A stub wing carries a propeller motor on a round spar. This piece gives the spar its streamlined shape and hides the motor's lead; the spar takes the thrust.
- Datum: aircraft centreline for span, y aft along the chord.
- Spar: 29 mm tube at y -47, right through.
- Inboard, a root fairing ends at span 283.5. Outboard, a motor cowl's cuff starts at 648, and the piece must reach 15 mm into it.
- Both neighbours follow one symmetric section: nose at y -72, chord 100, thickness 40. Arcs from the nose: radius 12 over 45°, 34 over 30°, 80 over 15°; trailing edge radius 2.5.
- A round connector, 13.9 mm across and 16 long, sits in the inboard end at y -12; its lead runs outboard from there.
- Airflow at 25 m/s, rain.
- 100 a year, one shape for both sides.

The spar carries the load, so this is only a fairing and should weigh little. Powder-printed PA12 allows a 0.9 mm skin with its ribs in one piece and no mould.

It runs from span 284 to 663, which leaves 0.5 mm at the root and puts 15 mm in the cuff. Three solid ribs, each 6 mm thick, stand at the ends and in the middle. They hold the section true and locate the piece on the spar through 29.3 mm holes. A 14 mm hole at y -12 passes through all three: the first rib seats the connector, which has 0.1 mm of play there and is glued in, and the others guide the lead, 13 mm clear of the spar's hole.

The same holes let the loose powder out of the two closed bays before the spar goes in. They don't let rain out: the aircraft stands 8° nose down, so without drains what creeps in along the lead could stand 15.5 mm deep below the lead's holes. Each bay therefore has a 4 mm drain halfway along it at y -40, close to the lowest place, through the skin that lies underneath. The program shows the piece as it sits to port. The two ends are alike, so the same piece also fits to starboard, with its drains still underneath and its root end outboard.

The part in build123d (millimetres):

```python
"""Wing. A fairing with three ribs, bonded over the outer spar."""

import math
from build123d import *

FAIRING_WALL = 0.9
SPAR_Y = -47
OUTER_SPAR = 29
WING_FROM = 284
WING_TIP = 663
WING_NOSE = -72
WING_LEAD = -12
LEAD_HOLE = 14
DRAIN = 4
DRAIN_Y = -40  # close to the bays' lowest place, as the aircraft stands nose down
WING_ARCS = [(12, 45), (34, 30), (80, 15), (2.5, 56.4)]  # radius and angle, from the leading edge to the thickest place, and at the trailing edge
SUB = Mode.SUBTRACT


def sin(a):
    return math.sin(math.radians(a))


def cos(a):
    return math.cos(math.radians(a))


def disc(d, x=0, y=0):
    return Face(Wire.make_circle(d / 2, Plane((x, y, 0))))


def prism(face, low, high, plane=Plane.XY):
    return Solid.extrude(plane.offset(low) * face, plane.z_dir * (high - low))


def pad(face, low, high, plane=Plane.XY, mode=Mode.ADD):
    extrude(plane.offset(low) * face, amount=high - low, dir=plane.z_dir, mode=mode)


def cut(face, low, high, plane=Plane.XY):
    pad(face, low, high, plane, SUB)


def holes(places, d, low, high, plane=Plane.XY, mode=SUB):
    add([prism(disc(d, x, y), low, high, plane) for x, y in places], mode=mode)


def walk(run, lift):
    """The points of each flat (a length) and arc (radius, angle) of a run that curves to the right, this far to its left."""
    at, heading, stretches = Vector(0, lift), 0, []
    for step in run:
        if isinstance(step, tuple):
            radius = step[0] + lift
            centre = at - Vector(sin(heading), cos(heading)) * radius
            stretches.append([centre + Vector(sin(heading + step[1] * k), cos(heading + step[1] * k)) * radius for k in (0, 0.5, 1)])
            heading += step[1]
        else:
            stretches.append([at, at + Vector(cos(heading), -sin(heading)) * step])
        at = stretches[-1][-1]
    return stretches


def aerofoil(arcs, nose, grow):
    """A symmetric section of arcs with its chord along y, or what lies this far outside of it."""
    *front, (radius, angle) = arcs
    rear = (walk(front, 0)[-1][-1].X - radius * sin(angle)) / (1 - sin(angle)), 90 - angle
    return Face(Wire([Edge.make_three_point_arc(*[(side * p.X, nose - p.Y) for p in arc]) for side in (1, -1) for arc in walk([*front, rear, arcs[-1]], grow)]))


middle = (WING_FROM + WING_TIP) / 2
with BuildPart() as part:
    pad(aerofoil(WING_ARCS, WING_NOSE, 0), WING_FROM, WING_TIP)
    for low, high in ((WING_FROM + 6, middle - 3), (middle + 3, WING_TIP - 6)):
        cut(aerofoil(WING_ARCS, WING_NOSE, -FAIRING_WALL), low, high)
        holes([(DRAIN_Y, (low + high) / 2)], DRAIN, 0, 30, Plane.YZ)  # lets rain out; this skin lies underneath on both sides
    holes([(0, SPAR_Y)], OUTER_SPAR + 0.3, WING_FROM, WING_TIP)
    holes([(0, WING_LEAD)], LEAD_HOLE, WING_FROM, WING_TIP)

result = part.part
```
